A tank scale uses a bar-shaped load cell, and this piece holds the cell's fixed end above a steel cross bar so that the other end can sink freely. The bar is 50.8 mm wide and 4.76 mm thick. Taking the bar's centreline and top face as datum, the cell's two M6 screws pass through at −12.5 and +2.5 mm across the bar's width, and matching 6.6 mm holes are in the bar. The cell is 30 mm wide in that direction and 22 mm high; its underside should be 10 to 15 mm above the bar. A load of 190 N acts 95 mm along the cell from these screws. The cart is wheeled over workshop floors. Yearly need: 2,000.

The seat must be stiff, flat and cheap, and must stay put when the cell is changed. A short length of S235 rectangular tube, 25.4 × 12.7 × 2 mm, does this after sawing and drilling. Mild steel can be welded to the bar.

Laid flat, it lifts the cell by 12.7 mm. It is 44 mm long, so it supports the cell's full 30 mm width and leaves a few millimetres of bar at each end for a weld.

Two 6.6 mm holes go through both walls for the M6 screws. The load's moment is 190 N × 0.095 m = 18 N·m. Over half the seat's 25.4 mm width that adds about 1.4 kN of pull, or 0.7 kN per screw. The clamp force goes down the two upright walls, not through the middle of the thin top.

CAD program (OpenSCAD, mm):

```openscad
// Cell seat.

$fn = 96;

SIDES = [-1, 1];
CLEAR_6 = 6.6;
AXLE_Y = -142;
CELL_PITCH = 15;
CELL_Y = -147;
SEAT_H = 12.7;
SEAT_ENDS = [-23, 21];
RISER = 25.4;
SEAT_WALL = 2;
SEAT_CORNER = 2.5;
eps = 0.01;


module drill(d, depth) {
    translate([0, 0, -eps])
        cylinder(d = d, h = depth + 2 * eps);
}

module rounded(length, width, radius) {
    offset(r = radius)
        square([length - 2 * radius, width - 2 * radius], center = true);
}

module seat() {
    difference() {
        translate([0, SEAT_ENDS[1], SEAT_H / 2])
            rotate([90, 0, 0])
                linear_extrude(height = SEAT_ENDS[1] - SEAT_ENDS[0])
                    difference() {
                        rounded(RISER, SEAT_H, SEAT_CORNER);
                        rounded(RISER - 2 * SEAT_WALL, SEAT_H - 2 * SEAT_WALL, SEAT_CORNER - SEAT_WALL);
                    }
        for (s = SIDES)
            translate([0, CELL_Y + s * CELL_PITCH / 2 - AXLE_Y, 0])
                drill(CLEAR_6, SEAT_H);
    }
}

seat();
```
